Nine balls in a greased, sealed bearing need even spacing. The part that does this carries no bearing load.

- Balls: 7.938 mm, on a 39 mm circle, already in place between the rings. The part can only come in from the rear and must then hold itself on the balls.
- Room: between an inner ring 34 mm outside and an outer ring 44 mm inside. Seals stand 5.7 mm from the ball plane, front and rear.
- It goes round at 0.4 times shaft speed, so up to 400 rpm, in both directions.
- The balls must roll freely in it.
- Temperature: -20 to +70 °C, in food grade grease.
- Yearly quantity: 30,000.

Access from one side only suggests a crown: a ring behind the balls with claws that snap over them. The claws must flex, so I mould it in PA6 nylon.

The ring is 3.8 mm wide on the ball circle and clears both bearing rings by 0.6 mm. It reaches 5.1 mm behind the ball plane, 0.6 mm short of the seal.

Pockets of 8.1 mm leave the balls 0.08 mm all round. The claws reach 1.9 mm past the ball plane, and their barbs overlap each ball by about 0.4 mm a side. Only the part outside a 40 mm diameter is barbed. Small notches from the rear free the undersides of the barbs, so the mould opens straight. Between each pair of notches a bridge about 4.3 mm wide keeps the back whole.

Gaps 3 mm wide at the root part neighbouring claws, so each can bend.

The part in build123d (millimetres):

```python
"""Cage. A ring behind the balls, with a pair of claws that snaps over each."""

from math import radians, tan
from build123d import *

DRAFT = 1
BALLS = 9
PITCH_D = 39
CAGE_WALL, CAGE_BACK, CAGE_WEB = 3.8, 5.1, 2
POCKET_D, CLAW_H, CLAW_GAP, CLAW_FLARE = 8.1, 1.9, 3, 0.4
BARB_D, BRIDGE_W = 40, 5  # the barbs lie outside this, over notches that free them from the mould; the back stays whole between these
SLOPE = tan(radians(DRAFT))


def make_cage_bridge():
    """What lies between a pocket's two notches."""
    with BuildPart() as bridge:
        with BuildSketch(Plane.YZ), Locations((0, -CAGE_BACK)):
            Trapezoid(BRIDGE_W, 2 * CAGE_BACK, 90 + 2 * DRAFT, align=(Align.CENTER, Align.MIN))
        extrude(amount=PITCH_D)
    return bridge.part


def make_cage_pocket():
    """A ball's room: a cup that opens to the front, and a notch from the rear under each of its two barbs."""
    r, low = POCKET_D / 2, (Align.CENTER, Align.CENTER, Align.MIN)
    with BuildPart() as cup:
        with Locations((PITCH_D / 2, 0)):
            Cone(r, r + SLOPE * CAGE_BACK, CAGE_BACK, align=low)
        Cylinder(BARB_D / 2, 2 * CAGE_BACK, mode=Mode.INTERSECT)
    with BuildPart() as pocket:
        with Locations((PITCH_D / 2, 0)):
            Cone(r, r + SLOPE * CAGE_BACK, CAGE_BACK, align=low, rotation=(180, 0, 0))
        Cylinder(BARB_D / 2, 2 * CAGE_BACK, mode=Mode.SUBTRACT)
        add(make_cage_bridge(), mode=Mode.SUBTRACT)
        with Locations((PITCH_D / 2, 0)):
            Sphere(r)
        add(cup.part)
    return pocket.part


with BuildPart() as cage:
    with BuildSketch(Plane.XZ), Locations((PITCH_D / 2, -CAGE_BACK)):
        Trapezoid(CAGE_WALL, CAGE_BACK + CLAW_H, 90 - DRAFT, align=(Align.CENTER, Align.MIN))
    revolve(axis=Axis.Z)
    with PolarLocations(0, BALLS):
        add(make_cage_pocket(), mode=Mode.SUBTRACT)
    with BuildPart(mode=Mode.PRIVATE) as gap:
        with BuildSketch(Plane.YZ) as notch:
            Polygon((-CLAW_GAP / 2, CAGE_WEB - CAGE_BACK), (CLAW_GAP / 2, CAGE_WEB - CAGE_BACK),
                    (CLAW_GAP / 2 + CLAW_FLARE, CLAW_H), (-CLAW_GAP / 2 - CLAW_FLARE, CLAW_H), align=None)
            fillet(notch.vertices().group_by(Axis.Y)[0], CLAW_GAP / 3)
        extrude(amount=CAGE_WALL, both=True)
    with PolarLocations(PITCH_D / 2, BALLS, start_angle=180 / BALLS):
        add(gap.part, mode=Mode.SUBTRACT)

result = cage.part
```
